- This part centres the rotor of a drone's outrunner motor in its bearings and passes the propeller's lift to them. Drive torque goes straight from bell to propeller, not through it.
- Heights are from the underside of the lower bearing.
- Bearings: two 6902, bore 15 mm, at 0 to 7 and 45 to 52 mm, with a spacer between their inner rings.
- Rotor bell: it stands on the upper inner ring. Its bore is 14.95 mm from 52 to 71 mm, then a recess of 18.2 mm runs up to its top face at 74 mm.
- Propeller plate: lies on that face, 4.76 mm thick, with a 10 mm centre hole to be located.
- An M6 x 12 screw and a large washer, 18 mm across and 1.6 mm thick, close the stack from below.
- Lift: 207 N upward at 3,000 rpm.
- Wet, with farm chemicals; 12,000 a year.

The lift pushes the bell upward, so the shaft needs a shoulder above it and a stop below the bearings. A head 18 mm across sits in the bell's recess. An M6 thread 15 mm deep in the lower end takes the screw and washer. The lower end stops 0.2 mm inside the bearing's face, so the washer clamps the inner rings and not the shaft.

The body is 14.99 mm: it slides into the bearings and presses into the bell with 0.04 mm of interference. The head ends 0.5 mm below the bell's face, so the propeller plate lies on the bell alone. A 9.9 mm pilot above it centres the plate and ends within its thickness.

All of it is round, so it is turned from bar and parted off, and the pilot is finished in a collet. 303 stainless cuts freely and stands the wet. The lift puts only about 10 MPa on the M6 thread's section.

The model, in FreeCAD:

```python
"""Motor shaft. The bell lifts under its head; a screw and washer under the lower bearing take that lift.
The underside of the lower bearing is at z = 36."""

import FreeCAD as App
import Part
from FreeCAD import Vector

HUB_TOP = 110
BEARING = (15, 28, 7)  # 6902
BEARING_Z = (36, 81)
SHAFT_HEAD, PILOT_D = (18, 3), 10
PITCH = {3: 0.5, 4: 0.7, 5: 0.8, 6: 1, 8: 1.25, 20: 1.5}
UP = Vector(0, 0, 1)


def revolved(profile, at=Vector(0, 0, 0)):
    """A profile of (radius, height), revolved about an axis."""
    points = [at + Vector(r, 0, z) for r, z in profile]
    face = Part.Face(Part.makePolygon([*points, points[0]]))
    return face.revolve(at, UP, 360)


def drill_shape(at, d, depth, thread):  # thread: its depth
    r = (d - PITCH[d]) / 2
    return revolved([(0, -1), (d / 2, -1), (d / 2, thread), (r, thread), (r, depth - 0.6 * r), (0, depth)], at)


LEAD_IN = 0.5
SHAFT_R, SHAFT_THREAD = BEARING[0] / 2 - 0.005, 15
SHAFT = [(SHAFT_R - LEAD_IN, BEARING_Z[0] + 0.2), (SHAFT_R, BEARING_Z[0] + 1), (SHAFT_R, HUB_TOP - SHAFT_HEAD[1]), (SHAFT_HEAD[0] / 2, HUB_TOP - SHAFT_HEAD[1]),
         (SHAFT_HEAD[0] / 2, HUB_TOP - 0.5), (PILOT_D / 2 - 0.05, HUB_TOP - 0.5), (PILOT_D / 2 - 0.05, HUB_TOP + 4), (PILOT_D / 2 - 0.55, HUB_TOP + 4.5)]

shaft = revolved([(0, SHAFT[0][1]), *SHAFT, (0, SHAFT[-1][1])])
shaft = shaft.cut(drill_shape(Vector(0, 0, SHAFT[0][1]), 6, SHAFT_THREAD + 5, SHAFT_THREAD))

result = shaft
Part.show(result)
```
